This part joins a spring-loaded pull rod to a pin on a robot's link arm. The pin is 40 mm thick and runs in a pressed-in bush, 44 mm outside and 40 mm long. It crosses a slot 46 mm wide, whose floor lies 45 mm from the pin's axis, and the eye turns about 175° in there. The rod ends in 28 mm of M30 × 2 thread behind a short neck, with a 40 mm shoulder 34 mm from its tip; that shoulder stands 75 mm from the pin's axis. The pull swings between 5 and 30.5 kN and never becomes a push. Quantity: 800 a year, in a workshop with dust and spatter.

The slot sets the outline. A width of 40 mm suits the bush and leaves 3 mm on each side, and a head of 36 mm radius clears the slot's floor by 9 mm as it turns.

Around the 44 mm bore that leaves a ring of 14 mm. At full pull it sees 30,500 / (2 × 14 × 40) = 27 MPa on average, modest for C45 under a load that changes with every swing. The pin presses on the bush with 19 MPa.

The shank is 48 mm high, so the rod's 40 mm shoulder has a full face to tighten against. The threaded hole is 42 mm deep and stops 11 mm short of the bush. Radii of 16 mm lead the shank into the head.

I mill it from a block: the outline and the bore from one side, the thread from the end. Blackening gives light protection from rust.

The part in build123d (millimetres):

```python
"""Rod eye."""

import math
from typing import NamedTuple
from build123d import *

X = Vector(1, 0, 0)
Z = Vector(0, 0, 1)
CUT = Mode.SUBTRACT
CENTRE = ((0, 0),)


def facing(normal, x=0, y=0, z=0):
    """The plane through a point that looks along an axis."""
    return Plane((x, y, z), Z if abs(normal.X) > 0.9 else X, normal)


class Holes(NamedTuple):
    """Holes that go into a plane; tool is drill, flat, ream or tap."""
    name: str
    plane: Plane
    points: tuple
    d: float
    depth: float
    tool: str = "drill"
    thread: float = 0


class Seat(NamedTuple):
    """A machined face or bore: a cylinder that stands on plane, drawn out by span along the plane's x.
    cored is the diameter that the casting leaves open; a journal stays standing in the middle."""
    name: str
    plane: Plane
    d: float
    height: float
    cored: float = 0
    fit: bool = False
    span: float = 0
    journal: float = 0


PITCH = {3: 0.5, 4: 0.7, 5: 0.8, 6: 1, 8: 1.25, 10: 1.5, 12: 1.75, 16: 2, 18: 1.5, 20: 2.5, 24: 3, 30: 2}
LEAD_IN = 0.8
ROD_THREAD = 30
EYE_BACK, EYE_R, EYE_WIDTH, EYE_THREAD = 75, 36, 40, 34
BUSH_SEAT = 44


def outline(points):
    """A closed wire through corners (u, v) or (u, v, radius)."""
    corners, ends = [Vector(p[0], p[1]) for p in points], []
    for k, (point, here) in enumerate(zip(points, corners)):
        if len(point) < 3:
            ends.append((here,))
            continue
        back, on = (corners[k - 1] - here).normalized(), (corners[(k + 1) % len(corners)] - here).normalized()
        half = math.radians(back.get_angle(on)) / 2
        reach = point[2] / math.tan(half)
        ends.append((here + back * reach, here + (back + on).normalized() * (point[2] / math.sin(half) - point[2]), here + on * reach))
    edges = []
    for before, corner in zip(ends[-1:] + ends, ends):
        edges.append(Edge.make_line(before[-1], corner[0]))
        if len(corner) == 3:
            edges.append(Edge.make_three_point_arc(*corner))
    return Wire(edges)


def region(points, plane=Plane.XY):
    return Face(outline(points)).moved(plane.location)


def turned(points, plane=Plane.XY, mode=Mode.ADD):
    """Revolves corners (radius, height) about the plane's normal."""
    section = region(points, Plane(plane.origin, plane.x_dir, -plane.y_dir))
    return revolve(section, Axis(plane.origin, plane.z_dir), mode=mode)


def pattern(profile, plane, points=CENTRE, mode=Mode.ADD):
    """Copies of a turned feature at points of a plane."""
    feature = turned(profile, mode=Mode.PRIVATE).solid()
    add([feature.moved(plane.location * Pos(u, v)) for u, v in points], mode=mode)


def drill(*groups):
    for holes in groups:
        r = holes.d / 2
        core = r - PITCH[holes.d] / 2 if holes.tool == "tap" else r
        wall = [(r, -holes.thread), (core, -holes.thread)] if holes.tool == "tap" else []
        point = 0 if holes.tool == "flat" or core > 12.5 else 0.6 * core
        pattern([(0, 0), (r, 0), *wall, (core, -holes.depth), (0, -holes.depth - point)], holes.plane, holes.points, CUT)


def machine(*seats):
    for seat in seats:
        r, top, pin = seat.d / 2, seat.height, seat.journal / 2
        if seat.span:
            with BuildSketch(seat.plane) as track:
                with Locations((seat.span / 2, 0)):
                    SlotCenterToCenter(seat.span, seat.d)
            extrude(track.sketch, top, mode=CUT)
        else:
            mouth = [(r, top - LEAD_IN), (r + LEAD_IN, top)] if seat.fit else [(r, top)]
            turned([(pin, 0), (r, 0), *mouth, (pin, top)], seat.plane, CUT)


EYE_SHANK = 48
EYE_HOLES = [Holes("rod", facing(-X, -EYE_BACK), CENTRE, ROD_THREAD, EYE_THREAD + 8, "tap", EYE_THREAD + 3)]
EYE_SEAT = Seat("bush", facing(Z, z=-EYE_WIDTH / 2 - 1), BUSH_SEAT, EYE_WIDTH + 1, fit=True)


def eye_outline():
    with BuildSketch() as side:
        Circle(EYE_R)
        Rectangle(EYE_BACK, EYE_SHANK, align=(Align.MAX, Align.CENTER))
        fillet(side.vertices().filter_by_position(Axis.X, -EYE_R, -1), 16)
    return side.sketch


with BuildPart() as eye:
    extrude(eye_outline(), EYE_WIDTH / 2, both=True)
    machine(EYE_SEAT)
    drill(*EYE_HOLES)

result = eye.part
```
